A switch's operating shaft, 20 mm in steel, turns 90 degrees in a bearing at each end of a sheet-steel box. One design must serve both ends. Depths are from the outer face of the sheet that the bearing rests on.

- Front: a 26.2 mm hole through 5 mm of steel. The handle's hub turns 10 mm outside the face, and a cam 17 mm inside it. Here the shaft has flats 13 mm apart.
- Rear: a 28 mm hole in a 2 mm wall, oversize so that the bearing can find the shaft's line. A bracket's inner face, 9.7 mm outside the wall, holds the bearing in.
- Radial load: 350 N at the front, from a 300 N pull on the handle 48 mm outside the panel.
- No greasing in service.
- Indoors, in a warm electrical enclosure.
- 3,000 a year.

At 3,000 a year a simple mould pays, and PA6 runs on steel without grease, so each bearing is one flanged moulding.

The body is 26 mm across and reaches 16.7 mm in. The flange stands 9.7 mm out. At the front this leaves 0.3 mm to the cam and 0.3 mm to the hub, which keep the bush in its hole without a fastener. At the rear the flange fills the bracket's depth. It is 36 mm across, so it still covers the 28 mm hole when the bush sits 1 mm off centre.

A solid flange 9.7 mm deep would sink and warp as it cooled. I core it with a ring-shaped groove, which leaves a 2.5 mm floor and two rings a little over 2 mm thick, close to the body's wall of 2.6 to 2.9 mm. A 1 mm radius rounds the groove's bottom corners.

The mould parts under the flange, and all faces have draft from there. The bore is therefore tightest at that line, 20.2 mm, and opens to 20.5 mm at both ends.

The part in FreeCAD (millimetres):

```python
"""Shaft bush."""

import FreeCAD as App
import Part
from FreeCAD import Vector

SHAFT_D = 20
BUSH_D, BUSH_FLANGE, BUSH_OUT, BUSH_IN = 26, 36, 9.7, 16.7


def turned(*points):
    """A solid of revolution about z, from its (radius, z) corners."""
    corners = [Vector(r, 0, z) for r, z in points]
    profile = Part.Face(Part.makePolygon(corners + corners[:1]))
    return profile.revolve(Vector(0, 0, 0), Vector(0, 0, 1), 360)


bore, seat, rim = SHAFT_D / 2 + 0.1, BUSH_D / 2, BUSH_FLANGE / 2
bush = turned((bore, 0), (bore + 0.15, -BUSH_IN), (seat - 0.15, -BUSH_IN), (seat, 0), (rim, 0), (rim - 0.15, BUSH_OUT),
              (rim - 2.3, BUSH_OUT), (rim - 2.5, 2.5), (seat - 0.3, 2.5), (seat - 0.5, BUSH_OUT), (bore + 0.15, BUSH_OUT))
groove_edges = [e for e in bush.Edges if isinstance(e.Curve, Part.Circle) and 2 < e.CenterOfMass.z < 3]
bush = bush.makeFillet(1, groove_edges)

result = bush
Part.show(result)
```
